This lever holds a transfer switch closed by hooking behind a greased roller, 7 mm in diameter and 2.8 wide, that a slot guides level and that pushes rearward with 72 N. From the latch's pivot, a fixed 3.94 mm post, the held roller lies 13.3 mm rearward and 3.5 below, and a 3 mm stop pin lies 1 rearward and 10.5 below. A pin with a 3 mm seat, 9.5 rearward and 3.8 above, takes a spring that pulls down with 1.4 N. To release, a trip bar that waits 3.3 mm ahead of the pivot, with its upper edge 6.9 below it, moves rearward by at least 2.2 mm. On closing, the roller comes from the rear, must lift the latch by itself, and runs 2.9 mm past its held place. Needed: 20,000 a year, each for 6,000 operations.

The hook must never creep off under load, yet must let go at a light push. Its face is an arc of 17.3 mm radius whose centre lies 0.35 mm beside the pivot. Its normal at the roller leans 16° from the roller's level path, so the roller presses on it with 72 / cos 16° = 75 N. The load therefore draws the hook in with 75 x 0.35 = 26 N mm, however deep it bites.

The bite is 2.2 mm along the arc, or about 7° of turn. The tail stands 0.5 mm clear of the trip bar, so that the bar cannot disturb a held latch. The remaining 1.7 mm, at a lever of about 7.4, turns the latch some 13°, nearly twice what release needs.

A ramp of about 43° behind the hook's tip lets the returning roller lift it. A sloped foot rests on the stop pin and sets the depth of bite.

All this is one flat outline, so the latch is blanked from 3 mm case-hardening steel. It is hardened for the roller's contact, ground in both eyes and phosphated to hold grease.

The part in CadQuery (millimetres):

```python
"""Latch. The hook's face is an arc about a point beside the pivot, so the load draws the hook in however deep it bites.
Its foot rests on a stop pin, and its tail stands clear of the trip bar."""

from math import atan2, cos, degrees, dist, radians, sin, sqrt
import cadquery as cq

SIDES = (1, -1)  # source I above, source II below
SHAFT_Y = -95
SHAFT_W = 37
SHAFTS = [(SHAFT_Y, s * SHAFT_W) for s in SIDES]
LINK_THICK = 3
CRANK = 18
CRANK_CLOSED = 15
LINK = 37
KNEE_W = 7
SMALL_PIN = 4
LATCH_ROLLER = 7
LATCH_Y = -78
LATCH_W = 10.5
LATCH_SPRING_AT = (9.5, 3.8)
LATCH_BITE = 2.2
LATCH_DRAW, LATCH_STOP, SOLE_SLOPE, TRIP_GAP = 0.35, 1, 30, 0.5
TRIP_FACE = -81.3
STOP_PIN = (3, 8, 5.2, 1.8)  # shank and head


def polar(centre, radius, angle):
    return centre[0] + radius * cos(radians(angle)), centre[1] + radius * sin(radians(angle))


def heading(a, b):
    return degrees(atan2(b[1] - a[1], b[0] - a[0]))


def toggle(turn):
    """Crank pin and knee of the upper linkage, with its shaft so many degrees from closed."""
    pin = polar(SHAFTS[0], CRANK, CRANK_CLOSED + turn)
    return pin, (pin[0] + sqrt(LINK**2 - (pin[1] - KNEE_W) ** 2), KNEE_W)


ORIGIN = (0, 0)
ANCHOR_SEAT = 3

knee_y, knee_w = toggle(0)[1]
knee, tail = (knee_y - LATCH_Y, knee_w - LATCH_W), TRIP_FACE + TRIP_GAP - LATCH_Y
sole = polar((LATCH_STOP, -LATCH_W), STOP_PIN[0] / 2, 90 - SOLE_SLOPE)
toe, instep = polar(sole, 1.9, -SOLE_SLOPE), polar(sole, -1, -SOLE_SLOPE)
centre = polar(ORIGIN, LATCH_DRAW, heading(ORIGIN, knee) + 90)
radius, throat = dist(centre, knee) + LATCH_ROLLER / 2, knee[1] + LATCH_ROLLER / 2 + 0.4
tip_y, tip_w = polar(centre, radius, heading(centre, knee) - degrees(LATCH_BITE / radius))
throat_y = centre[0] + sqrt(radius**2 - (throat - centre[1]) ** 2)

# A blanked plate about its middle plane, drawn in (y, w)
blank = cq.Workplane("YZ", origin=(-LINK_THICK / 2, 0, 0))

hook = (
    blank.moveTo(0, 3.5)
    .lineTo(9, 7.4)
    .lineTo(18, 6)
    .lineTo(24.5, 3.2)
    .lineTo(24.5, 0.4)
    .lineTo(tip_y + 1.1, tip_w)
    .lineTo(tip_y, tip_w)
    .threePointArc(polar(centre, radius, heading(centre, knee)), (throat_y, throat))
    .lineTo(6.5, throat)
    .lineTo(toe[0], -5)
    .lineTo(*toe)
    .lineTo(*instep)
    .lineTo(tail - 0.1, instep[1])
    .lineTo(tail + 0.5, 0)
    .close()
    .extrude(LINK_THICK)
)

# corners and their radii
for y, w, round_by in (
    (9, 7.4, 3),
    (18, 6, 3),
    (24.5, 3.2, 1),
    (24.5, 0.4, 1),
    (tip_y + 1.1, tip_w, 0.4),
    (*toe, 0.5),
    (*instep, 1),
    (tail - 0.1, instep[1], 1.3),
    (6.5, throat, 1),
    (toe[0], -5, 3),
    (tip_y, tip_w, 0.3),
    (throat_y, throat, 0.5),
):
    hook = hook.edges(cq.selectors.NearestToPointSelector((0, y, w))).fillet(round_by)

result = (
    hook.union(blank.circle(10.2 / 2).extrude(LINK_THICK))
    .cut(blank.circle(SMALL_PIN / 2).extrude(LINK_THICK))
    .cut(blank.moveTo(*LATCH_SPRING_AT).circle(ANCHOR_SEAT / 2).extrude(LINK_THICK))
)
```
